The tilt servo of a camera head sits outside an upright arm and needs an enclosure. The datum is the tilt axis on the arm's outer face: x across, y up, z outward.

- Servo: front at z = 2; 28.5 mm wide, from y = 11.25 to -35.25, 34 mm deep. Its socket reaches x = -21.75.
- Four M2.5 screws come through the arm into the servo at x = ±11, y = 8 and -32.
- The servo's horn, 20.5 mm in diameter, turns on the axis and reaches into the arm.
- An M4 screw end stands 1 mm out of the arm at 10.5, -18.2.
- The lead leaves downward through a slit bush for a 13 mm hole; its plug passes first.
- A flat screwed cover closes the outer side.
- A camera moves 1 mm inboard of the arm's outer face.
- Stall torque 4.1 N m; 50 a year.

The enclosure is clamped between servo and arm, so its floor must be flat and exactly 2 mm thick. I mill it from a 6061 block, which gives that floor and needs no mould for 50 pieces. It is then tumbled and powder-coated, with the floor's faces and the threads masked.

The block is 52 x 80 x 38 mm with 2.5 mm walls. The socket has 1.75 mm of room, and 2 mm remains behind the servo. Nothing stands inboard of the arm's face.

The pocket's corners have a 12 mm radius. A stout cutter can reach down the 36 mm depth, and the corners keep enough metal for the cover's M2.5 threads, with 1.6 mm at the thinnest. The 13 mm lead hole runs into one of these thick corners, so it is drilled 10 mm deep.

The floor has a 22 mm hole for the horn, with 0.75 mm all round, and clearance holes for the servo's screws and the M4 end.

CAD program (FreeCAD, mm):

```python
"""Servo housing."""

import FreeCAD as App
import Part
from FreeCAD import Vector

PITCH = {2: 0.4, 2.5: 0.45, 3: 0.5, 4: 0.7, 5: 0.8, 6: 1, 6.35: 1.27, 10: 1.5, 12: 1.75}
CLEARANCE = {2: 2.4, 2.5: 2.9, 3: 3.4, 4: 4.5, 5: 5.5, 6: 6.6}
SERVO_SCREWS = [(a * 11, y) for a in (-1, 1) for y in (8, -32)]
HUB_HOLE = 22
HOUSING_W, HOUSING_L, HOUSING_DEEP, HOUSING_FLOOR, HOUSING_WALL, HOUSING_CORNER, HOUSING_ROOM_CORNER = 52, 80, 38, 2, 2.5, 4, 12
HOUSING_SCREWS = [(a * (HOUSING_W / 2 - HOUSING_CORNER), b * (HOUSING_L / 2 - HOUSING_CORNER)) for a in (-1, 1) for b in (-1, 1)]
HOUSING_CABLE = (-15.5, 20)
TILT_RANGE, TILT_STOP_R = (-32, 92), 21  # the M4 screw's head in the arm stops the camera's mount at both ends of this range, if the servo lets go
TILT_STOP = [tuple(App.Rotation(Vector(0, 0, 1), sum(TILT_RANGE) / 2 - 90).multVec(Vector(TILT_STOP_R, 0, 0)))[:2]]
Y = Vector(0, 1, 0)
Z = Vector(0, 0, 1)


def level(points, z):
    return [Vector(x, y, z) for x, y in points]


def holes(part, points, d, depth, normal=Z):
    """Holes that go down from the points, against the normal."""
    return part.cut([Part.makeCylinder(d / 2, depth, p - normal * depth, normal) for p in points])


def tapped(part, points, d, depth):
    """Blind threads, drilled three pitches deeper."""
    part = holes(part, points, d, depth)
    return holes(part, points, d - PITCH[d], depth + 3 * PITCH[d])


def block(size, radius, z=0):
    """A block with round upright corners that stands on the level z."""
    box = Part.makeBox(size[0], size[1], size[2], Vector(-size[0] / 2, -size[1] / 2, z))
    return box.makeFillet(radius, [e for e in box.Edges if e.BoundBox.ZLength > size[2] / 2])


HOUSING_THREAD, HOUSING_LEAD_D, HOUSING_LEAD_DEEP = 6, 13, 10  # the servo's plug passes the hole before the bush goes in


def housing_room():
    return block((HOUSING_W - 2 * HOUSING_WALL, HOUSING_L - 2 * HOUSING_WALL, HOUSING_DEEP), HOUSING_ROOM_CORNER, HOUSING_FLOOR)


housing = block((HOUSING_W, HOUSING_L, HOUSING_DEEP), HOUSING_CORNER)
housing = housing.cut(housing_room())
housing = holes(housing, level([(0, 0)], HOUSING_FLOOR), HUB_HOLE, HOUSING_FLOOR)
housing = holes(housing, level(SERVO_SCREWS, HOUSING_FLOOR), CLEARANCE[2.5], HOUSING_FLOOR)
housing = holes(housing, level(TILT_STOP, HOUSING_FLOOR), CLEARANCE[4], HOUSING_FLOOR)
housing = tapped(housing, level(HOUSING_SCREWS, HOUSING_DEEP), 2.5, HOUSING_THREAD)
housing = holes(housing, [Vector(HOUSING_CABLE[0], -HOUSING_L / 2, HOUSING_CABLE[1])], HOUSING_LEAD_D, HOUSING_LEAD_DEEP, -Y)

result = housing
Part.show(result)
```
